On a robot's kick lever, a sliding rod carries the foot for raised shots. This part steadies the rod between its two bores in the lever and itself strikes the ball for flat shots. Datum: the rod's axis, at the height of the ball's middle.

- The rod is 10 mm in diameter and slides 32 mm along its axis. It runs in 10.1 mm bores in the lever, which begin 27 mm below the datum and 128 mm above it.
- The lever's flat face lies 6 mm behind the axis and has two M3 threads at x = ±11.5 mm, at datum height.
- The striking point must lie 16 mm ahead of the axis, so that the raised toe still touches first.
- The ball is 220 mm across; a shot gives it 0.45 kg x 8.5 m/s = 3.8 N s.
- Free height is 58 mm above the datum and 27 mm below it.
- The part must come off without drawing the rod.
- Yearly need: 6.

The striking point and the lever's face are 22 mm apart, and one solid block bridges them. It is milled from 6061, which keeps the moving mass low.

A slot 10.3 mm wide, open towards the lever, goes round the rod. It holds the rod sideways and in front with 0.15 mm of play, and the block lifts off forwards once its two screws are out. Ahead of the rod, 10.85 mm of metal passes the blow on.

The block is 11 mm high and its nose is a full 5.5 mm radius, so it has no edge above or below. It is 36 mm wide to take the screws outside the slot. Their heads sit in deep counterbores, 7.5 mm behind the striking point, and never touch the ball.

The nose's two ends and the mouths of the counterbores do touch it. The ball's curve would clear sharp edges there by only 1.5 mm and 0.3 mm, and a kick dents it further: 3.8 N s in about 10 ms is 380 N, which a ball at 1 bar carries on some 38 cm², while the nose offers 4 cm². So the mouths are rounded to 0.5 mm, and the end edges to 1 mm, from the nose back to the lever.

The model, in FreeCAD:

```python
"""Rod guide."""

import FreeCAD as App
import Part
from FreeCAD import Vector

clearance = {2.5: 2.9, 3: 3.4, 4: 4.5, 5: 5.5, 6: 6.6}
heads = {"Cap": {3: (5.5, 3, 2.5), 4: (7, 4, 3), 5: (8.5, 5, 4)},
         "Button": {3: (5.7, 1.65, 2), 4: (7.6, 2.2, 2.5), 5: (9.5, 2.75, 3), 6: (10.5, 3.3, 4)},
         "Countersunk": {2.5: (5.6, 1.55, 1.5), 3: (6.72, 1.86, 2), 4: (8.96, 2.48, 2.5), 5: (11.2, 3.1, 3), 6: (13.44, 3.72, 4)},
         "Set": {3: (3, 0, 1.5), 4: (4, 0, 2)}}
rod_y = -4
rod_d = 10
nose_y = -20
guide_z = (-156.5, -145.5)
guide_screw_x = 11.5
guide_screw_y = -9.5
guide_end_r = 1
guide_mouth_r = 0.5
X, Y, Z = Vector(1, 0, 0), Vector(0, 1, 0), Vector(0, 0, 1)


def rounded_prism(start, crown, end, far_end, far_start, travel):
    """A prism on a profile with one round end: an arc through three points, closed by straight sides."""
    arc = Part.Arc(start, crown, end).toShape()
    sides = [Part.makeLine(a, b) for a, b in ((end, far_end), (far_end, far_start), (far_start, start))]
    return Part.Face(Part.Wire([arc, *sides])).extrude(travel)


def counterbored(part, points, way, m, depth, sink):
    """Cut counterbored holes that run along "way" from the points."""
    head = heads["Cap"][m][0] + 1
    for point in points:
        part = part.cut(Part.makeCylinder(head / 2, sink, point, way))
        part = part.cut(Part.makeCylinder(clearance[m] / 2, depth, point, way))
    return part


def make_rod_guide():
    """Its round nose strikes the flat shot.
    The origin is the lever's pivot, 151 above the datum and 4 behind it; the ball lies towards -Y."""
    low, high = guide_z
    middle, nose_r = (low + high) / 2, (high - low) / 2
    part = rounded_prism(Vector(-18, nose_y + nose_r, low), Vector(-18, nose_y, middle), Vector(-18, nose_y + nose_r, high),
                         Vector(-18, 2, high), Vector(-18, 2, low), X * 36)
    ends = [e for e in part.Edges if isinstance(e.Curve, Part.Circle)]
    part = part.makeFillet(guide_end_r, ends)  # runs on along the straight edges to the lever

    slot_r = rod_d / 2 + 0.15
    slot = rounded_prism(Vector(-slot_r, rod_y, low), Vector(0, rod_y - slot_r, low), Vector(slot_r, rod_y, low),
                         Vector(slot_r, 12, low), Vector(-slot_r, 12, low), Z * (high - low))
    part = part.cut(slot)

    start = nose_y - 1  # ahead of the nose, so that each mouth is cut clean
    points = [Vector(x, start, middle) for x in (-guide_screw_x, guide_screw_x)]
    part = counterbored(part, points, Y, 3, 2 - start, guide_screw_y - start)
    # the mouths, where the counterbores meet the round nose
    mouths = [e for e in part.Edges
              if e.CenterOfMass.y < nose_y + 2 and abs(abs(e.CenterOfMass.x) - guide_screw_x) < 2]
    return part.makeFillet(guide_mouth_r, mouths)


result = make_rod_guide()
Part.show(result)
```
